Design the upright outer wall of an indoor robot's body, 200 a year. It continues the outline of a band below it: 442 mm wide and 656 mm long, corners of 85 mm radius, ends bowed at about 551 mm radius and sides at about 3,140. A lid closes it 293 mm higher. Heights here are from its lower edge. In the middle of each side, a 30 mm wide tab on the band lies against the wall's inner face up to 22 mm, and backs its lower edge. At both ends, inner brackets are held by four M4 screws on a 75 mm square centred at 138 mm. A camera looks out through the middle of the front square, with a 63 x 19 mm face. At the rear, a tablet's plug tail, 6 mm thick, slides down 20 mm to a height of 19 mm. Technicians need a 280 x 210 mm opening in the left side. The wall carries only the lid, the tablet and the opening's cover.

With no payload to carry, the wall needs to be stiff to the touch and cheap to shape at 200 a year. I cut one strip of 1.9 mm 5052-H32 by laser, with all its openings, and roll it to the outline. This alloy takes the bends and welds well, and no forming tool is needed.

The strip's ends meet in the middle of the left side, where the service opening lies. Only 41.5 mm of seam is left above the opening and as much below, so there is little weld to grind and little heat to warp the bowed side. The lowest 22 mm of the seam must be ground flush inside too, because the band's tab lies against it there. The opening has 10 mm corners.

The M4 holes are 4.5 mm and alike at both ends. The camera gets a 64 x 20 mm window. The tablet's lead gets an upright slot 14 mm wide and 34 mm long, so that the plug can stay in while the tablet slides down onto its mount.

The part in FreeCAD (millimetres):

```python
"""Body wall."""

import math
import FreeCAD as App
import Part
from FreeCAD import Vector

SHEET = 1.9
PLATE = 3.04
BODY_PLAN = (221, 328, 85, 9.3, 4, 50, 20, 3)  # short flats between the rolled arcs
CASTOR_H = 87
CHASSIS_Z = CASTOR_H
FLOOR_Z = CHASSIS_Z + PLATE
PILLAR_H = 122
LIDAR_PLATE_Z = FLOOR_Z + PILLAR_H
SLOT_FLOOR_Z = LIDAR_PLATE_Z + PLATE
SPACER_H = 44
TOP_PLATE_Z = SLOT_FLOOR_Z + SPACER_H
BAND_H, WALL_H, SEAM_GAP = 35, 293, 0.2
WALL_Z = TOP_PLATE_Z + BAND_H
BODY_END = BODY_PLAN[1]
VESA, VESA_Z = 75, 432  # VESA 75, M4
CAMERA_WINDOW = (64, 20)
HATCH = (280, 210)
HATCH_R = 10
TABLET, TABLET_UP = (180, 240, 7.5), 6
MOUNT_TAB = (12, 18)
USB_GRIP = (12, 9.5, 14)
TABLET_FOOT, TABLET_SLIDE, PORT_W = TABLET_UP - TABLET[1] / 2, MOUNT_TAB[1] + 2, 14
USB_Y = TABLET_FOOT - USB_GRIP[1] / 2
CLEAR = {3: 3.4, 4: 4.5, 5: 5.5, 6: 6.6, 8: 9, 10: 11, 12: 12.5}


def grid(size, at=(0, 0)):
    """The two or four corners of a hole pattern."""
    return sorted({(at[0] + sx * size[0] / 2, at[1] + sy * size[1] / 2) for sx in (-1, 1) for sy in (-1, 1)})


def bows(plan):
    """Radii of a plan's bowed end and side."""
    width, length, corner, end_turn, side_turn, end_flat, side_flat, between = plan
    sa, ca, sb, cb = (f(math.radians(t)) for t in (end_turn, side_turn) for f in (math.sin, math.cos))
    across = width - end_flat - between * (ca + sb) - corner * (cb - sa)
    along = length - side_flat - between * (sa + cb) - corner * (ca - sb)
    det = sa * sb - (1 - ca) * (1 - cb)
    return (across * sb - along * (1 - cb)) / det, (along * sa - across * (1 - ca)) / det


def outline(plan, inset=0):
    """Plan of base or body: bowed ends and sides that run into round corners, drawn in by inset."""
    _, length, corner, end_turn, side_turn, end_flat, side_flat, between = plan
    end_r, side_r = bows(plan)
    end = [(end_flat * 2, 0), (end_r, end_turn), (between, 0), (corner, 90 - end_turn - side_turn), (between, 0), (side_r, side_turn)]
    here, way = Vector(-end_flat, length - inset, 0), Vector(1, 0, 0)
    up = Vector(0, 0, 1)
    edges = []
    for size, turn in (end + [(side_flat * 2, 0)] + end[:0:-1]) * 2:
        if turn:
            centre = here + Vector(way.y, -way.x, 0) * (size - inset)
            half, full = App.Rotation(up, -turn / 2), App.Rotation(up, -turn)
            middle = centre + half.multVec(here - centre)
            there = centre + full.multVec(here - centre)
            edges.append(Part.Arc(here, middle, there).toShape())
            way = full.multVec(way)
        else:
            there = here + way * size
            edges.append(Part.LineSegment(here, there).toShape())
        here = there
    return Part.Face(Part.Wire(edges))


def holes(d, spots, depth):
    """Holes along y that reach depth to both sides of the XZ plane."""
    return [Part.makeCylinder(d / 2, 2 * depth, Vector(x, -depth, z), Vector(0, 1, 0)) for x, z in spots]


def block(xs, ys, zs):
    """A box between limits."""
    return Part.makeBox(xs[1] - xs[0], ys[1] - ys[0], zs[1] - zs[0], Vector(xs[0], ys[0], zs[0]))


def round_corners(box, depth, radius):
    """Round the four edges of a box that are as long as its depth."""
    return box.makeFillet(radius, [e for e in box.Edges if abs(e.Length - depth) < 1e-6])


def span(size, at=0):
    return at - size / 2, at + size / 2


def hoop(height):
    """The body's outline in rolled sheet, with its welded seam in the middle of the left side."""
    outer = outline(BODY_PLAN).extrude(Vector(0, 0, height))
    inner = outline(BODY_PLAN, SHEET).extrude(Vector(0, 0, height))
    seam = block((-BODY_PLAN[0] - 1, 0), span(SEAM_GAP), (0, height))
    return outer.cut(inner).cut(seam)


def tablet_port(middle):
    """The slot in which the tablet's lead rides as the holder slides onto its mount."""
    r, y = PORT_W / 2, -BODY_END - 5
    low, high = span(TABLET_SLIDE, middle + USB_Y + TABLET_SLIDE / 2)
    wire = Part.Wire([
        Part.LineSegment(Vector(r, y, low), Vector(r, y, high)).toShape(),
        Part.Arc(Vector(r, y, high), Vector(0, y, high + r), Vector(-r, y, high)).toShape(),
        Part.LineSegment(Vector(-r, y, high), Vector(-r, y, low)).toShape(),
        Part.Arc(Vector(-r, y, low), Vector(0, y, low - r), Vector(r, y, low)).toShape(),
    ])
    return Part.Face(wire).extrude(Vector(0, 10, 0))


def closed_wall():
    middle = VESA_Z - WALL_Z
    wall = hoop(WALL_H)
    for hole in holes(CLEAR[4], grid((VESA, VESA), (0, middle)), BODY_END):
        wall = wall.cut(hole)
    wall = wall.cut(tablet_port(middle))
    # the depth camera looks out here
    window = block(span(CAMERA_WINDOW[0]), (BODY_END - 5, BODY_END), span(CAMERA_WINDOW[1], middle))
    return wall.cut(round_corners(window, 5, 4))


def make_body_wall():
    depth = BODY_PLAN[0] + 1
    hatch = block((-depth, 0), span(HATCH[0]), span(HATCH[1], WALL_H / 2))
    return closed_wall().cut(round_corners(hatch, depth, HATCH_R))


result = make_body_wall()
Part.show(result)
```
